- Base for three parallel slides that move filters and slits through a light beam. There are two in each instrument, so 800 a year.
- It bridges the 150 mm between an optics block and a motor plate, and keeps both in line.
- Rails: three, 7 mm wide and 150 mm long, side by side at 24 mm. Their M2 holes lie every 15 mm, starting 7.5 mm from the end. The ball carriages are 17 mm wide.
- Both end neighbours have holes 4 mm below the rail face: for 3 mm dowels 28 mm either side of the middle rail, and for M3 screws 12 mm either side. The screws reach 10 mm in from the block and 8 mm from the motor plate.
- Load: each slide's motor can stall at 25 N, acting 17 mm above the rail face.
- Room inside a light-tight cover: 69 mm wide, and 8.5 mm deep below the rail face.

The filters and slits have to stay in line with one another, so all three rails sit on one milled face instead of on separate bars. The bed is a plain 6061 block, 150 x 68 x 8 mm. Its width leaves 4.5 mm of metal outside each dowel hole.

Strength doesn't set the thickness. Three stalled slides bend it with 3 x 25 N x 21 mm, and across a row of rail holes that gives 1,575 / (62 x 8² / 6) = 2.4 MPa. The end holes matter more: 8 mm leaves 2.5 mm of metal above and below each 3 mm hole.

Dowels fix the position and screws only clamp. The dowels are pressed into 2.98 mm holes, 56 mm apart, so that their small play in the neighbours turns the bed very little. The M3 threads lie midway between rail rows. They run past the first rail screws, and would cut into them if they were in line.

Each rail uses four of its ten holes, 45 mm apart. That saves 18 small threads in each bed.

The model, in OpenSCAD:

```openscad
// Selector bed.

$fn = 96;
eps = 0.01;

lanes = 3;  // 3 or 1

PITCH_3 = 0.5;  // thread pitch of the M3 end screws
DOWEL_L = 10;
DOWEL_TIGHT = 2.98;
RAIL_7_PITCH = 15;
BED_L = 150;
BED_T = 8;
LANE = 24;
// by the number of lanes
BED_W = lanes == 3 ? 68 : 24;
BED_SCREWS = lanes == 3 ? 12 : 3;
BED_DOWELS = lanes == 3 ? 28 : 8.5;

// A hole that runs down from the origin.
module bore(d, depth) {
    translate([0, 0, -depth])
        cylinder(d = d, h = depth + eps);
}

// A blind thread, drilled three pitches deeper.
module tapped(d, pitch, depth) {
    bore(d, depth);
    bore(d - pitch, depth + 3 * pitch);
}

// A blind hole that ends in the drill's point.
module drilled(d, depth) {
    rotate_extrude()
        polygon([[0, eps], [d / 2, eps], [d / 2, -depth], [0, -depth - 0.3 * d]]);
}

// Every skip-th hole of a rail, centred on the origin along x.
module rail_holes(d, depth, pitch, length, skip = 1) {
    count = floor(length / pitch);
    for (k = [0 : skip : count - 1])
        translate([(k - (count - 1) / 2) * pitch, 0, 0])
            bore(d, depth);
}

// A pair of places on an end face at x, with z pointing out of the bed.
module bed_end(offset, x) {
    for (y = [-offset, offset])
        translate([x, y, -BED_T / 2])
            rotate([0, x > 0 ? 90 : -90, 0])
                children();
}

difference() {
    translate([0, -BED_W / 2, -BED_T])
        cube([BED_L, BED_W, BED_T]);

    for (k = [0 : lanes - 1])
        translate([BED_L / 2, (k - (lanes - 1) / 2) * LANE, 0])
            rail_holes(2, BED_T + eps, RAIL_7_PITCH, BED_L, 3);

    for (x = [0, BED_L]) {
        bed_end(BED_SCREWS, x) tapped(3, PITCH_3, 11);
        bed_end(BED_DOWELS, x) drilled(DOWEL_TIGHT, DOWEL_L / 2 + 1);
    }
}
```
